Two posts help to hold the roof of a small aircraft's electronics bay above its deck. Requirements for one post, measured up from the deck:

- Deck and roof are 20 mm apart.
- An M3 screw enters at each end: 5 mm deep from below, 6 mm from above.
- A side panel's clips snap onto the post at heights of 5 and 16.5 mm. They are made for a round post 5 mm across.
- It may have to carry 25 N, the whole payload at full thrust, and take knocks in crashes.
- The panel comes off often, so the surface mustn't wear or corrode.
- Every gram counts, and 3,000 are needed a year.

Length and diameter follow from the bay and the clips: 20 mm and 5 mm. That leaves the material and the threads.

The post is turned from 7075-T6 aluminium, for low mass and strong threads, and anodised against wear from the clips. Round the thread the ring is 5 mm outside and 3 mm inside, or 12.6 mm², so 25 N gives only 2 MPa.

Each end is threaded 7.5 mm deep, 1.5 mm more than the longer screw needs, so neither screw bottoms before it clamps. The drilled hole goes 1 mm further for the tap. Two holes of 8.5 mm leave 3 mm solid in the middle. Both ends are the same, so the post can't be fitted upside down. A 0.3 mm chamfer takes off the sharp outer edges.

CAD program (build123d, mm):

```python
"""Short standoff."""

from build123d import *

BAY_H = 20
POST_D, POST_THREAD, POST_EDGE = 5, 7.5, 0.3
TAP_RUNOUT = 1
MIN = (Align.CENTER, Align.CENTER, Align.MIN)
MAX = (Align.CENTER, Align.CENTER, Align.MAX)
length = BAY_H

with BuildPart() as post:
    Cylinder(POST_D / 2, length, align=MIN)
    chamfer(post.edges().filter_by(GeomType.CIRCLE), POST_EDGE)
    for z, align in ((0, MIN), (length, MAX)):
        with Locations((0, 0, z)):
            Cylinder(1.5, POST_THREAD, align=align, mode=Mode.SUBTRACT)
            Cylinder(1.25, POST_THREAD + TAP_RUNOUT, align=align, mode=Mode.SUBTRACT)

result = post.part
```
